A flat servo, 30 x 30 mm and 10 mm thick, lies in a foam pocket under each wing of a drone, behind an opening of 39 x 47 mm, and this part ties it to the foam so that it can be changed with a screwdriver. With x measured aft from the output shaft's axis, and y along the shaft from the case's middle, the case reaches from x -22 to 8 mm, and its three lugs, 1.5 mm thick in the case's middle plane, take 2.2 mm tapping screws at x -16, y 18.5 and -18.5, and at x 11.5, y 0. The servo's peak torque of 0.6 N m acts through a 20 mm arm that points away from the foam; 600 are needed a year, and it gets warm in the sun.

Foam holds no screw, so the load has to be spread over an area of glue. The peak rod force is 0.6 / 0.02 = 30 N. It acts 26.6 mm from the glue, counting the arm, half the case and the plate, which makes 0.8 N m.

I use a plate of 36 x 44 mm, close to what the opening allows. The tilting stress in the glue is 800 / (44 × 36² / 6) = 0.08 MPa, low enough for foam. The plate is 1.6 mm thick, with corners of 3 mm radius.

Three bosses, 6 mm across, rise 4.25 mm from the plate to the underside of the lugs, so the case lies flat while the screws pull on solid ground. They clear the case by 0.5 mm. Their 1.8 mm pilot holes go right through.

It is printed in ASA on its bonding face, with the bosses solid for the threads.

CAD program (FreeCAD, mm):

```python
"""Servo frame. Bonded to the foam; the servo lies on it, and is screwed to its three bosses"""

import FreeCAD as App
import Part
from FreeCAD import Vector

SERVO = (30, 10, 30)
SERVO_LUGS = ((-16, 18.5), (-16, -18.5), (11.5, 0))
LUG_D = 6
LUG_T = 1.5
SERVO_FRAME_X, SERVO_FRAME_W, SERVO_FRAME_T, SERVO_PILOT = (-21, 15), 44, 1.6, 1.8

frame = Part.makeBox(SERVO_FRAME_X[1] - SERVO_FRAME_X[0], SERVO_FRAME_W, SERVO_FRAME_T,
                     Vector(SERVO_FRAME_X[0], -SERVO_FRAME_W / 2, 0))
frame = frame.makeFillet(3, [e for e in frame.Edges if e.BoundBox.ZLength > SERVO_FRAME_T / 2])

boss_h = SERVO_FRAME_T + (SERVO[1] - LUG_T) / 2
bosses = [Part.makeCylinder(LUG_D / 2, boss_h, Vector(x, y, 0)) for x, y in SERVO_LUGS]
holes = [Part.makeCylinder(SERVO_PILOT / 2, boss_h + 2, Vector(x, y, -1)) for x, y in SERVO_LUGS]
frame = frame.multiFuse(bosses).removeSplitter().cut(holes)

result = frame
Part.show(result)
```
